A servo sits in an open box on a small robot arm, and this piece closes the box. Datum: the box's rim plane, with x and y from the arm's turning axis.

- Rim outline: 71.4 × 41.0 mm, corners 3.7 mm, centred at (−7.2, 1).
- Two posts in the box, at (−35.2, 1) and (20.8, 1), end 1.6 mm below the rim. They have pilots for 3 × 10 screws with 5.7 mm heads.
- The servo's case fills x = −30.3 to 10.1 up to 0.2 mm below the rim.
- A beam swings past above, 48 mm from an axis along y at x = 0, 10.2 mm below the rim.
- The maker's name goes on top, in a field of about 45 × 15 mm.
- Opened for service by pupils; 5,000 a year.

The lid carries no load beyond its screws, so a flat ABS moulding 2.2 mm thick, from a simple two-plate mould, is enough. It follows the rim's outline, and its upper edge is rounded.

The posts end 1.6 mm below the rim, and the lid reaches down to them with two 9 mm bosses. These drop inside the box. The left one ends 0.4 mm short of the servo's case, so nothing hangs over the case, where only 0.2 mm is free.

The bosses also give depth for the screw heads. Each is sunk 2 mm in a 6.6 mm counterbore, with 1.8 mm of plastic left under it. In a plain 2.2 mm plate that sink would leave 0.2.

A field of 47 × 17 mm, 0.4 mm deep, takes the name. The lid's furthest corner reaches 44.5 mm, inside the beam's 48.

The model, in build123d:

```python
"""Housing lid. The housing is the box; x and y run from the arm's turning axis, and the lid's underside lies on z = 0, the rim plane."""

import math
from build123d import *

DRAFT = 0.5
HOUSING_L, HOUSING_W, HOUSING_H, HOUSING_R, HOUSING_X, HOUSING_Y = 71, 40.6, 25.2, 3.5, -7.2, 1
LID_T = 2.2
LID_PITCH = 56
LID_SINK = 1.6
LID_SINK_D = 6.6
LABEL = (47, 17, 0.4)
LID_HOLE = 3.4


def lean(depth, angle=DRAFT):
    """How far a drafted face leans over that depth."""
    return depth * math.tan(math.radians(angle))


LID_SCREWS = [(HOUSING_X + k * LID_PITCH / 2, HOUSING_Y) for k in (-1, 1)]

grow = lean(HOUSING_H)
with BuildPart() as lid:
    with BuildSketch():
        with Locations((HOUSING_X, HOUSING_Y)):
            RectangleRounded(HOUSING_L + 2 * grow, HOUSING_W + 2 * grow, HOUSING_R + grow)
    extrude(amount=LID_T, taper=1)
    fillet(lid.edges().group_by(Axis.Z)[-1], 0.8)
    chamfer(lid.edges().group_by(Axis.Z)[0], 0.25)
    with BuildSketch():
        with Locations(*LID_SCREWS):
            Circle(LID_SINK_D / 2 + 1.2)
    extrude(amount=-LID_SINK, taper=5)
    with BuildSketch(Plane.XY.offset(LID_T)):  # the field for the maker's name
        with Locations((HOUSING_X, HOUSING_Y)):
            Rectangle(*LABEL[:2])
    extrude(amount=-LABEL[2], taper=10, mode=Mode.SUBTRACT)
    with Locations(*[(x, y, LID_T) for x, y in LID_SCREWS]):
        CounterBoreHole(LID_HOLE / 2, LID_SINK_D / 2, LID_SINK + 0.4)

result = lid.part
```
